A dispensing head of about 8 kg, 3 kg of it hanging 158 mm ahead, runs along this beam between two end plates 440 apart, each with a groove 2 deep and 25.1 wide and M5 screws at heights ±40, 3 behind and 9.5 ahead of the datum. That datum is the motor's mounting face, at the beam's middle. Two 12 mm rails, 395 long with M3 holes at 25 pitch, lie at heights ±36, seated 15 ahead. A 56.4 mm square motor (38.1 pilot, M4 on a 47.14 square) sits behind at x 186; at x -186 an idler on a 5 mm stud shifts 1.5 each way on a face 5 ahead, pulled by an M4 screw 10 ahead. The 15 mm belt runs from 9.5 ahead, and a home sensor with screws 19 apart sits 4 ahead at (-158, -20). We build 300 a year.

The beam is a bar of 6061, 444 x 98 x 25 mm, milled in front and then behind. Each end enters its groove by 2 mm and takes four M5 threads.

Height does the work. At mid-span the section is 16 mm thick behind the belt and 24 at the rails, I = 1.75 million mm⁴, so 77 N sags it 77 x 440³ / (48 x 69,000 x 1.75 million) = 0.001 mm. The load ahead also twists it; that is to be tested.

The belt runs in a channel 58 high between the rails. Pockets 9 deep behind both ends take the motor and the idler's nut. They start 152 mm from the middle, where bending is lower, and leave a web of 7 mm at the motor and 5 at the idler.

The lower rail lies against a 1 mm shoulder, which makes it the reference. The upper one has 0.3 mm of play and is set by gauge. A recess 1 mm deep sinks the sensor to its height.

The part in CadQuery (millimetres):

```python
"""Beam."""

import cadquery as cq

LEAD_IN = 0.4
CLEAR = {3: 3.4, 4: 4.5, 5: 5.5, 6: 6.6, 8: 9}
BOTH = (-1, 1)
WEB = 5
CHANNEL_Z = 7
CARRIAGE_Z = 28
CHANNEL_HALF = 29
MOTOR_HOLES = 47.14
MOTOR_PILOT = 38.1
TENSION, IDLER_WELL, JACK_RIB, JACK_Z = 1.5, 45, (-26, -22), 10  # the idler shifts this far each way; the well and the rib are measured from it along x, JACK_Z from the motor's face
TENSIONER_HALF = 9
SENSOR_EARS = 9.5
SENSOR_PORT = 10
MGN12 = (12, 8, 25, 27, 34.7, 13, 3, 15, 20, 3.5)
XY_SPAN = 186
XY_SENSOR = (-158, -20)
COLUMN_X = 230
END_T = 10
END_GROOVE = 2
BEAM_HALF, BEAM_FACES = (COLUMN_X - END_T + END_GROOVE, 49), (-9, 16)
BEAM_BOLTS = [(s * 40, z) for s in BOTH for z in (-3, 9.5)]
X_GAUGE = 36
X_RAIL_L = 395
X_SENSOR_SEAT, X_SENSOR_RECESS = 4, (13.5, 7.5)  # sunk into the web, so that the lower guide blocks pass over the sensor


def block(x, y, z):
    (x0, x1), (y0, y1), (z0, z1) = sorted(x), sorted(y), sorted(z)
    return cq.Workplane("XY", origin=(x0, y0, z0)).box(x1 - x0, y1 - y0, z1 - z0, centered=False)


def pocket(x, y, z, radius):
    return block(x, y, z).edges("|Z").fillet(radius)


def holes(z, points, d, depth):
    return cq.Workplane("XY", origin=(0, 0, z)).pushPoints(points).circle(d / 2).extrude(-depth)


def drive_channel(beam, span, half, edges, top):
    """The belt's channel, with the motor's pilot and threads at one end; at the other the idler pin's slot, and a rib for the jack screw."""
    outside, inside = (x - span for x in JACK_RIB)
    pilot = (MOTOR_PILOT + 0.1) / 2
    return (
        beam
        .cut(pocket((inside, half + 10), edges, (CHANNEL_Z, top), 5.5))
        .cut(pocket((inside, IDLER_WELL - span), edges, (WEB, CHANNEL_Z), 5.5))
        .cut(pocket((-half - 10, outside), (-TENSIONER_HALF, TENSIONER_HALF), (WEB, top), 3.5))
        .cut(cq.Workplane("YZ", origin=(outside, 0, JACK_Z)).circle(CLEAR[4] / 2).extrude(inside - outside))
        .cut(cq.Workplane("XY", origin=(span, 0, 0)).circle(pilot).extrude(top))
        .cut(cq.Workplane(obj=cq.Solid.makeCone(pilot + LEAD_IN, pilot - LEAD_IN, 2 * LEAD_IN, cq.Vector(span, 0, 0))))
        .cut(
            cq.Workplane("XY", origin=(span, 0, top))
            .rarray(MOTOR_HOLES, MOTOR_HOLES, 2, 2)
            .circle(4 / 2)
            .extrude(-top)
        )
        .cut(cq.Workplane("XY", origin=(-span, 0, 0)).slot2D(2 * TENSION + CLEAR[5], CLEAR[5]).extrude(WEB))
    )


def sensor_holes(at):
    return [(at[0] + s * SENSOR_EARS, at[1]) for s in BOTH]


X_SEAT = CARRIAGE_Z - MGN12[5]


def make_beam():
    """The lower rail lies on its shoulder, the upper one is set by gauge. x runs along the beam, y is height, and z looks ahead from the motor's face."""
    (half, height), (rear, front), edge = BEAM_HALF, BEAM_FACES, X_GAUGE + MGN12[0] / 2
    beam = block((-half, half), (-height, height), BEAM_FACES)
    beam = beam.cut(block((-half, half), (-edge, edge + 0.3), (X_SEAT, front)))
    for s in BOTH:
        beam = beam.cut(
            pocket((s * (XY_SPAN - 34), s * (half + 10)), (-CHANNEL_HALF - 0.5, CHANNEL_HALF + 0.5), (rear, 0), 7)
        )
        beam = beam.cut(
            cq.Workplane("YZ", origin=(s * half, 0, 0)).pushPoints(BEAM_BOLTS).circle(5 / 2).extrude(-s * 17)
        )
    beam = drive_channel(beam, XY_SPAN, half, (-CHANNEL_HALF, CHANNEL_HALF), X_SEAT)

    rail_count = int((X_RAIL_L - 10) // MGN12[2]) + 1
    beam = beam.cut(
        cq.Workplane("XY", origin=(0, 0, X_SEAT))
        .rarray(MGN12[2], 2 * X_GAUGE, rail_count, 2)
        .circle(3 / 2)
        .extrude(-9)
    )

    recess = [(c - w, c + w) for c, w in zip(XY_SENSOR, X_SENSOR_RECESS)]
    return (
        beam
        .cut(pocket(*recess, (X_SENSOR_SEAT, WEB), 3.5))
        .cut(holes(X_SENSOR_SEAT, sensor_holes(XY_SENSOR), 3, X_SENSOR_SEAT - rear))
        .cut(holes(X_SENSOR_SEAT, [XY_SENSOR], SENSOR_PORT, X_SENSOR_SEAT - rear))
    )


result = make_beam()
```
